To know its steering angle within half a degree, a towing robot drives an absolute multiturn encoder from a toothed disc on its steering spindle. The disc has 120 teeth of module 1 and is 6 mm wide; the encoder's 6 mm shaft stands 80 mm from the spindle's axis and ends 14 mm above the disc's lower face. Screw heads close round the shaft come within 2.3 mm of that face from below. The spindle turns 90 degrees each way, and the encoder's own friction is the only load. We need the wheel for the encoder's shaft, 300 a year.

The spacing settles the teeth: 2 x 80 - 120 leaves 40 of module 1. The encoder then turns three times as far as the spindle, 270 degrees each way, which a multiturn type can follow.

With almost no load, accuracy and a firm seat matter more than strength. The wheel is turned from C45, reamed to 6 mm and hobbed. The teeth are as wide as the disc's, 6 mm, and thinned by only 0.06 mm. If the disc's teeth are thinned alike, the play is 0.12 mm at 60 mm radius, or 0.11 degrees at the spindle.

A hub of 18 mm diameter rises 8 mm above the teeth and ends level with the shaft. It carries an M3 set screw at its mid-height, so the screw is reached from the side, above the disc. The underside stays flat and clears the screw heads below.

The model, in build123d:

```python
"""Encoder pinion."""

import math
from build123d import *

ENCODER_TEETH = 40
DISC_W = 6
UP = (0, 0, 1)
AFT = (1, 0, 0)
ON_FLOOR = (Align.CENTER, Align.CENTER, Align.MIN)


def at(x, y, z, way=UP):
    """A place whose z axis points the given way."""
    return Plane((x, y, z), x_dir=(0, 1, 0) if way[0] else (1, 0, 0), z_dir=way).location


def polar(radius, angle):
    return radius * math.cos(math.radians(angle)), radius * math.sin(math.radians(angle))


def boss(places, d, height, mode=Mode.ADD):
    with Locations(*places):
        Cylinder(d / 2, height, align=ON_FLOOR, mode=mode)


def holes(places, d, depth):
    with Locations(*places):
        Cylinder(d / 2, depth, align=(Align.CENTER, Align.CENTER, Align.MAX), mode=Mode.SUBTRACT)


def prism(face, plane, start, end):
    """Extrudes a section that is drawn on the plane, from one offset to another."""
    return Solid.extrude(plane.offset(start) * face, plane.z_dir * (end - start))


def teeth(module, count, backlash):
    """An involute wheel of 20 degrees, with a tooth on +x; the rounds that the hob leaves in the roots are left out"""
    pitch = module * count / 2
    base, root, tip = pitch * math.cos(math.radians(20)), pitch - 1.25 * module, pitch + module
    involute = lambda r: math.tan(a := math.acos(min(1, base / r))) - a
    half = lambda r: math.degrees((math.pi * module / 2 - backlash) / (2 * pitch) + involute(pitch) - involute(r))
    edges = []
    for k in range(count):
        middle, step = 360 * k / count, 360 / count
        rising, falling = ([polar(r, middle + s * half(r)) for r in (root, (root + tip) / 2, tip)] for s in (-1, 1))
        edges += [Edge.make_three_point_arc(*rising), Edge.make_three_point_arc(rising[2], polar(tip, middle), falling[2]), Edge.make_three_point_arc(*falling[::-1]),
                  Edge.make_three_point_arc(falling[0], polar(root, middle + step / 2), polar(root, middle + step - half(root)))]
    return Face(Wire(edges))


ENCODER_BACKLASH = 0.06

with BuildPart() as pinion:
    add(prism(teeth(1, ENCODER_TEETH, ENCODER_BACKLASH), Plane.XY, 0, DISC_W))
    boss([at(0, 0, DISC_W)], 18, 8)
    holes([at(0, 0, DISC_W + 8)], 6, DISC_W + 8)
    holes([at(9, 0, DISC_W + 4, AFT)], 3, 8)

result = pinion.part
```
